A servo reads its angle from a potentiometer whose shaft end must turn with the output gear. This small coupling joins the two.

- In the gear: a round-ended slot, 6.0 × 3.6 mm and 2.8 mm deep, open downward and centred on the axis.
- A fixed boss ends 0.4 mm below the slot's mouth.
- Potentiometer shaft: 3.0 mm, flatted to a blade 1.4 mm thick, tip chamfered 0.3 mm. It enters 2.5 mm from below, its width along the slot.
- The gear is lowered onto the blade blind, up to 25° out of line.
- The axes may be slightly offset.
- No angular play: it would show as steering error.
- Motion ±95°, only the potentiometer's friction to drive. 50,000 a year.

The load is tiny, and what counts is zero play without precise parts. Moulded nylon (PA6) can deform a little to achieve that.

Outside, the key is 0.04 mm larger than the gear's slot in length and width, so it presses in and stays. A 0.3 mm chamfer starts it.

Inside is a slot of 1.5 × 3.4 mm. Four small crush ribs narrow it to 1.36 mm, so they grip the 1.4 mm blade on its flats. Along the slot the blade has 0.4 mm of freedom, which takes up axis offset in that direction without turning the shaft.

The mouth is a funnel, 2.3 × 3.8 mm, that narrows over 0.5 mm. It catches the chamfered blade when it is turned and brings it into line as the gear goes down. The key fills the slot's 2.8 mm depth, and the boss keeps it from dropping out. A single core blade forms the whole inside.

The model, in CadQuery:

```python
"""Drive key."""

import cadquery as cq

KEY_PRESS = 0.04
KEY_L, KEY_W, KEY_H = 6.0, 3.6, 2.8
KEY_SLOT, KEY_LEAD, CRUSH, CRUSH_R, CRUSH_PITCH = (1.5, 3.4), 0.5, 0.04, 0.25, 1.9  # the blade floats along the slot, between four crush ribs
BLADE_T = 1.4

slot_w, slot_l = KEY_SLOT
key = (
    cq.Workplane("XY")
    .slot2D(KEY_L + KEY_PRESS, KEY_W + KEY_PRESS, 90)
    .extrude(KEY_H)
    .faces(">Z")
    .edges()
    .chamfer(0.3)
)
ribs = (
    cq.Workplane("XY")
    .rarray(BLADE_T - CRUSH + 2 * CRUSH_R, CRUSH_PITCH, 2, 2)
    .circle(CRUSH_R)
    .extrude(KEY_H)
)
slot = cq.Workplane("XY").rect(slot_w, slot_l).extrude(KEY_H).cut(ribs)
# Funnel that turns the blade into line
funnel = (
    cq.Workplane("XY")
    .rect(slot_w + 0.8, slot_l + 0.4)
    .workplane(offset=KEY_LEAD)
    .rect(slot_w - 0.2, slot_l - 0.1)
    .loft(ruled=True)
)

result = key.cut(slot).cut(funnel)
```
